- A ring that passes a lock nut's clamping force to a ball screw's bearings.
- The shaft's journal is 12 mm in diameter and turns at up to 3000 rpm.
- Bearing: the inner ring is 17.1 mm across at its face. The outer ring stands still and begins at 17.7 mm; both faces are level.
- Lock nut M12 × 1: 22 mm outside, 7 mm long.
- A coupling hub starts 10 mm from the bearing's face.
- Thrust through the ring: 2100 N at most, besides the clamping force.
- The nut must not bend the shaft as it is tightened.
- Needed: 100 a year.

The lock nut is wider than the inner ring, so on its own it would rub on the standing outer ring. The spacer lifts it off.

- Outside diameter 17 mm: this covers almost the whole face of the inner ring and stays 0.35 mm inside the outer one, or 0.3 mm where the loose bore lets it sit off centre.
- Bore 12.1 mm: it slides over the journal without locating on it.
- Length 2 mm: bearing face to hub leaves 10 − 7 = 3 mm for the ring, and 2 mm keeps 1 mm free before the hub.

The ring's area is 112 mm², so 2100 N presses it with 19 MPa. The clamping force comes on top: even 10 kN of it would make 108 MPa in all. Cold-drawn free-cutting steel yields only above 300 MPa, so it is ample.

What matters is that its faces are parallel. A wedge would tilt the nut and bow the shaft. The ring is turned and parted off, then ground parallel, and blackened.

The part in CadQuery (millimetres):

```python
"""Cross spacer."""

import cadquery as cq

B7001 = (12, 28, 8)  # bore, outer, width
fixed, spacer = B7001, 2


def spacer_sizes(fixed, spacer):
    """Outside, bore and length of the ring between the inner rings and the lock nut."""
    return round(1.4 * fixed[0]), fixed[0] + 0.1, spacer


outside, bore, length = spacer_sizes(fixed, spacer)
ring = cq.Workplane("XY").circle(outside / 2).circle(bore / 2).extrude(length)

result = ring
```
